An encoder measures the swivel angle of a drive unit through a small pinion, and it needs a holder. Take the swivel axis and the top of the suspension plate as datum. The 80-tooth gear, module 1.5, turns on the axis; the encoder's 20-tooth pinion meshes with it at y = 75 mm. Pinion and hub, 18 mm thick, reach 20 mm above the plate. The encoder's mounting face must be 25 mm above it, shaft down. The encoder weighs 110 g, is 36 mm across, and has a 13.7 mm pilot and three M3 threads on a 26 circle. Screw heads within 53 mm of the axis reach 21 mm. Two M5 threads are ready in the plate at x = ±11, y = 125. Backlash must be adjustable at assembly. We build 600 a year.

With only 110 g to hold, stiffness and adjustment matter more than strength. I use a Z-shaped bracket of 2 mm DC01, 40 mm wide, laser-cut, bent twice and zinc plated.

Its shelf is 23 to 25 mm above the plate, which puts the encoder on its height and leaves 3 mm over the pinion's hub. The shelf starts at y = 57, clear of the screw heads near the axis. The upright stands at y = 108, 16.5 mm outside the pinion's teeth.

The foot has two slots that let the bracket slide 3 mm along the line between the gears. A change of 0.1 mm in centre distance alters the backlash by 2 x 0.1 x tan 20° = 0.07 mm, or 0.07° at the swivel, so the fitter can set it closely by hand. The pilot hole centres the encoder, and three 3.4 mm holes take its screws from below.

CAD program (FreeCAD, mm):

```python
"""Encoder bracket."""

import math
import FreeCAD as App
import Part
from FreeCAD import Vector

CLEAR = {3: 3.4, 4: 4.5, 5: 5.5, 6: 6.6, 8: 9, 10: 11, 12: 13.5}  # ISO 273 medium
TURN_Z = 130
TURN_T = 12
TURN_BOSS = 2
RING_H = 22
RING_Z = TURN_Z + TURN_T + TURN_BOSS
RECESS = 2
FLOAT_Z = RING_Z + RING_H - RECESS
FLOAT_T = 15
FLOAT_TOP = FLOAT_Z + FLOAT_T
ANGLE_MODULE = 1.5
RING_TEETH = 80
ENCODER_TEETH = 20
ENCODER_Y = ANGLE_MODULE * (RING_TEETH + ENCODER_TEETH) / 2
ENCODER_PILOT = 14
ENCODER_PCD = 26
ENCODER_Z = 204
ENCODER_BRACKET = (40, 2, 108, 136)  # width, sheet, leg, toe
ENCODER_SCREWS = [(x, 125) for x in (-11, 11)]


def circle_of(pcd, count, start=0):
    return [(pcd / 2 * math.cos(a), pcd / 2 * math.sin(a)) for a in (math.radians(start + 360 * k / count) for k in range(count))]


ENCODER_HOLES = circle_of(ENCODER_PCD, 3, 30)


def bore(d, z0, z1, x, y):
    return Part.makeCylinder(d / 2, z1 - z0, Vector(x, y, z0))


def outlined(outline):
    """A face from corners (one point) and arcs (three points), joined by straight lines."""
    edges = []
    for a, b in zip(outline, outline[1:] + outline[:1]):
        if len(a) == 3:
            edges.append(Part.Arc(*a).toShape())
        edges.append(Part.LineSegment(a[-1], b[0]).toShape())
    return Part.Face(Part.Wire(edges))


width, t, leg, toe = ENCODER_BRACKET
rise = ENCODER_Z - FLOAT_TOP - t


def corner(y, z):
    return [Vector(-width / 2, y, z)]


def bend(y, z, r, start, end):
    """Three points of an arc about (y, z)."""
    angles = [math.radians(a) for a in (start, (start + end) / 2, end)]
    return [Vector(-width / 2, y + r * math.cos(a), z + r * math.sin(a)) for a in angles]


section = outlined([
    corner(ENCODER_Y - 18, rise),
    bend(leg - t, rise - t, t, 90, 0),
    bend(leg + 2 * t, 2 * t, 2 * t, 180, 270),
    corner(toe, 0),
    corner(toe, t),
    bend(leg + 2 * t, 2 * t, t, 270, 180),
    bend(leg - t, rise - t, 2 * t, 0, 90),
    corner(ENCODER_Y - 18, rise + t),
])
bracket = section.extrude(Vector(width, 0, 0))

cuts = [bore(ENCODER_PILOT, rise, rise + t, 0, ENCODER_Y)]
cuts += [bore(CLEAR[3], rise, rise + t, x, ENCODER_Y + y) for x, y in ENCODER_HOLES]

# sets the backlash
r = CLEAR[5] / 2
for x, y in ENCODER_SCREWS:
    y0, y1 = y - 3 / 2, y + 3 / 2
    slot = outlined([
        [Vector(x + r, y1, 0), Vector(x, y1 + r, 0), Vector(x - r, y1, 0)],
        [Vector(x - r, y0, 0), Vector(x, y0 - r, 0), Vector(x + r, y0, 0)],
    ])
    cuts.append(slot.extrude(Vector(0, 0, t)))

result = bracket.cut(cuts)
Part.show(result)
```
